Fog leaves the top of our disinfection robot through an upright pipe that staff pull off by hand whenever they fill the tank. It must go back without tools, stay put while the robot drives, and let no liquid run down outside it into the cap.

Measure from the ledge it stands on. The socket round it is 104.2 mm across at the ledge, widens by 0.6° per side, and is 25 mm deep. The passage below the ledge is 98 mm across and should continue without a step. At the top, a moulded ABS nozzle sits at 161 mm; its spigot is 97.6 mm across, reaches 12 mm down into the pipe, and is fixed for good.

The fog is dilute hypochlorite in air at a few hundred pascals at most. Output is 1,000 robots a year, one pipe each.

A plain round pipe needs no mould. I cut ABS tube to 161 mm, face it on a lathe and turn one groove. ABS also lets the nozzle be joined with solvent cement, since both are the same plastic.

The outside is 104 mm, a loose fit in the socket, and the bore is 98 mm, flush with the passage below. The nozzle's spigot has 0.2 mm all round for the cement.

One O-ring, 101 × 2 mm, both seals and holds. Its groove is centred 12 mm above the foot, about halfway down the socket, where the socket is 104.45 mm across. With a root of 101.2 mm the ring has 1.6 mm of room and is squeezed by nearly a fifth: enough to grip, and still pulled off by hand. Under the groove 1.6 mm of wall remains. A 1 mm chamfer at the foot leads the pipe in.

The part in CadQuery (millimetres):

```python
"""Spray pipe."""

import cadquery as cq

WALL = 3
PIPE_D = 104
PIPE_TOP = 1304
PIPE_BORE = PIPE_D - 2 * WALL
PIPE_CHAMFER = 1
COLLAR_LEDGE = 1143
SEAL_GROOVE = (12, 2.7, 101.2)

length = PIPE_TOP - COLLAR_LEDGE
z, width, floor_d = SEAL_GROOVE

groove = (
    cq.Workplane("XY")
    .workplane(offset=z - width / 2)
    .circle(PIPE_D / 2 + 1)
    .circle(floor_d / 2)
    .extrude(width)
)

tube = (
    cq.Workplane("XY")
    .circle(PIPE_D / 2)
    .extrude(length)
    .faces("<Z")
    .edges()
    .chamfer(PIPE_CHAMFER)
    .cut(groove)
    .faces(">Z")
    .workplane(origin=(0, 0, length))
    .hole(PIPE_BORE)
)

result = tube
```
